At the nozzle end of a syringe used as a water cylinder, this piece ties two side plates together and keeps the barrel central. The side plates are 3 mm thick and stand 14 mm apart; each has a slot 3 mm wide and 7.9 mm high, centred on the barrel's axis. The syringe's locking collar passes through here on that axis. It measures 9.7 mm, but other suppliers' collars go up to 10.5 mm and must fit as well. The cylinder's tilt presses the collar sideways with about 2 N. Children assemble it by hand without glue, and the yearly number is 40,000.

Two sides to tie and one collar to hold call for a small plate with a tab at each end. It is laser-cut from 3 mm plywood, to match the 3 mm slots.

The body is 14 mm wide, so its shoulders set the distance between the side plates. The tabs are 8 mm high, 0.1 mm more than their slots, and 3 mm long, so they end flush outside. Chamfers of 0.5 mm help small fingers to start them.

The hole is 10.8 mm, sized for the widest collar plus 0.3 mm. The usual collar then has about 0.5 mm of room all round, which only lets the nozzle end shift slightly. A close hole would shut out other syringes.

The height of 15 mm leaves 2.1 mm of wood above and below the hole. That is thin, but it carries only 2 N, and the tabs add wood where the hole comes nearest to the sides.

The part in build123d (millimetres):

```python
"""Cradle end."""

from build123d import *

PLY = 3
LEAD = 0.5  # lead-in on the corners of the tabs
PLAY = 0.3
COLLAR_MOST = 10.5  # the widest collar that the cradles take
CRADLE_GAP = 14
CRADLE_END_H = 15
TAB = 8


def tongue(width, height):
    """A strip whose ends are tabs."""
    with BuildSketch(mode=Mode.PRIVATE) as strip:
        Rectangle(width, height)
        chamfer(strip.vertices(), LEAD)
    return strip.sketch


gap = CRADLE_GAP

with BuildPart() as end:
    with BuildSketch():
        Rectangle(gap, CRADLE_END_H)
        add(tongue(gap + 2 * PLY, TAB))
        Circle((COLLAR_MOST + PLAY) / 2, mode=Mode.SUBTRACT)
    extrude(amount=PLY)

result = end.part
```
